- Wall in a turning litter drum: clumps slide over its front face from a sieve to a flap; behind it lie a waste bin and a chamber for clean litter.
- Datum: drum axis; y rear, z up, at rest.
- Sieve, 2.5 mm thick, ends just below (80, −59).
- Flap: pivot (−63, 160), bowed 98 mm blade; shut, it rests near (20, 117).
- End panels at x = ±200, with grooves 6 mm deep for a 2.5 mm wall.
- Two 2.5 mm walls stand on its rear face: one from (79, −24), rising 39° to the rear; one from (29, 108), rising 43°. The first needs backing on the bin's side, the second on the side away from the bin.
- The bin sits between them, 324 mm wide at its foot, and slides out at 39°; it needs sideways location.
- Loads: full bin, 33 N; upturned litter, 49 N. The chamber must then hold 5.3 L.
- Wet litter, hosing; 40,000 a year.

One smooth arc from the sieve to the flap's seat gives the clumps no step to catch on. It passes through (62, 32), with a radius of about 357 mm. Its 12 mm rise over a 186 mm chord also stiffens the plate across the drum.

The wall is 2.5 mm thick to suit the grooves, and 398.4 mm long, which leaves 0.8 mm of play at each end. PP withstands urine, and at 40,000 a year a mould pays for the curve and the ribs together.

The edge at the flap carries a round bead of 4.4 mm, so the blade shuts on a line. On the rear, two short ribs stand about 1 mm outside the bin's flanks and centre it as it slides in. Two long ribs, 1.7 to 1.8 mm thick at the plate, back the feet of the standing walls; at the closest, the play is 0.3 mm at the first wall and 0.4 mm at the second. The bead and the long ribs end at x = ±192.7, clear of the grooves.

The part in build123d (millimetres):

```python
"""Guide plate. The origin is on the drum's axis, which is x; the part is turned 51 degrees about it from rest, so that z points the way the bin slides out."""

import math
from build123d import *

DRUM_END = 225
DRAFT, RIB = 0.7, 1.8
PLATE, PLATE_PLAY = 2.5, 0.8  # the walls between the end panels, and their end play
SLOT_PLAY = 0.2
SLOT_DEEP = 6
PANEL_X = 200
PAN_R = 208
GUIDE = ((80, -59), (62, 32), (20, 117))  # the guide plate's arc; below the sieve's slots the upturned chamber keeps 5.8 L, and 5 kg of litter is 5.3 L
GUIDE_BEAD = 4.4
RETURN_LIP_T = 2.1
BIN_FACES = 129
BIN_X = 165
BIN_TOP = 209
BIN_DRAFT = 1.5
BULKHEAD_Y = 68
GASKET_GAP = 2
BIN_WEDGE, FRONT_Y = 4, -56.5  # the bin's front wall
SLOPE = math.tan(math.radians(DRAFT))


def polar(radius, degrees, about=(0, 0)):
    return about[0] + radius * math.cos(math.radians(degrees)), about[1] + radius * math.sin(math.radians(degrees))


def pin(d, start, end):
    return Solid.make_cylinder(d / 2, abs(end - start), Plane((0, 0, start), (1, 0, 0), (0, 0, end - start)))


def rib(a, b, root, tip, thick=RIB):
    """A drafted rib from a to b, thick at its root."""
    a, b, lean = Vector(a), Vector(b), abs(tip - root) * SLOPE
    place = Location((a + b) / 2, math.degrees(math.atan2(b.Y - a.Y, b.X - a.X)))
    return Solid.make_loft([place * Pos(0, 0, z) * Wire.make_rect((b - a).length - 2 * k, thick - 2 * k) for z, k in ((root, 0), (tip, lean))], True)


def turned(point, degrees):
    return polar(math.hypot(*point), math.degrees(math.atan2(point[1], point[0])) + degrees)


def across(faces):
    """The drum's cross-section, for a piece whose z points to that angle, counted from the drum's bottom toward the rear, at rest."""
    return Plane(Rot(180 - faces, 0, 0) * Plane.YZ.location)


def toward(a, b, length):
    return tuple(p + (q - p) * length / math.dist(a, b) for p, q in zip(a, b))


def bearing(a, b):
    return math.degrees(math.atan2(b[1] - a[1], b[0] - a[0]))


def stroke(legs, width):
    """A wall of even width, with round edges, along lines (two points) and arcs (three)."""
    with BuildSketch() as wall:
        for leg in legs:
            if len(leg) == 2:
                with Locations(Location(toward(*leg, math.dist(*leg) / 2), bearing(*leg))):
                    SlotCenterToCenter(math.dist(*leg), width)
            else:
                SlotArc(Edge.make_three_point_arc(*leg), width)
    return wall.sketch


INLET_FACES, INLET_Y = BIN_FACES + BIN_WEDGE, FRONT_Y - GASKET_GAP - PLATE / 2
GUIDE_ARC = Edge.make_three_point_arc(*GUIDE)
GUIDE_CENTRE, GUIDE_BACK = tuple(GUIDE_ARC.arc_center)[:2], GUIDE_ARC.radius + PLATE / 2
PLATE_X, RIB_X = PANEL_X - PLATE_PLAY, PANEL_X - SLOT_DEEP - PLATE_PLAY - 0.5


def guide_top(y, clear=0, faces=BIN_FACES):
    """How high the guide plate's back stands in the bin's frame, or the inlet's."""
    centre = turned(GUIDE_CENTRE, 180 - faces)
    return centre[1] + math.sqrt((GUIDE_BACK + clear) ** 2 - (y - centre[0]) ** 2)


def wall_span(y, faces):
    """A standing wall, from the guide plate outward: the heights of its foot, of the lip near its far end, and of its top."""
    lip = math.sqrt(PAN_R ** 2 - (abs(y) + PLATE + SLOT_PLAY) ** 2) + (PLATE + RETURN_LIP_T) / 2 + SLOT_PLAY
    return guide_top(y, PLATE / 2 + SLOT_PLAY, faces), lip, lip + RETURN_LIP_T / 2


INLET_Z = wall_span(INLET_Y, INLET_FACES)


def bin_lean(z):
    return (BIN_TOP - z) * math.tan(math.radians(BIN_DRAFT))


root, seat = guide_top(BULKHEAD_Y) - 4, BULKHEAD_Y - PLATE / 2 - SLOT_PLAY
inlet_y, inlet_z = turned((INLET_Y - PLATE / 2 - SLOT_PLAY, INLET_Z[0] + 6), BIN_WEDGE)
with BuildPart() as ribs:  # they locate the bin, and back the two standing walls: the bulkhead, which rises at 39 degrees, and the inlet frame, at 43
    high = guide_top(-40) + 10
    side_x = BIN_X - bin_lean(high) + 1.6
    add([rib((side * side_x, -40), (side * side_x, 20), root, high, 2.8) for side in (-1, 1)])
    add([rib((-RIB_X, y), (RIB_X, y), z - 18, z, 2) for y, z in ((seat - 1, root + 16), (inlet_y - 1, inlet_z))])
    add(across(BIN_FACES) * Pos(GUIDE_CENTRE) * pin(2 * GUIDE_ARC.radius, -DRUM_END, DRUM_END), mode=Mode.SUBTRACT)
with BuildPart() as guide:
    extrude(across(BIN_FACES) * stroke([GUIDE], PLATE), PLATE_X, both=True)
    add(across(BIN_FACES) * Pos(GUIDE[2]) * pin(GUIDE_BEAD, -RIB_X, RIB_X))  # the gravity flap's seat
    add(ribs.part)

result = guide.part
```
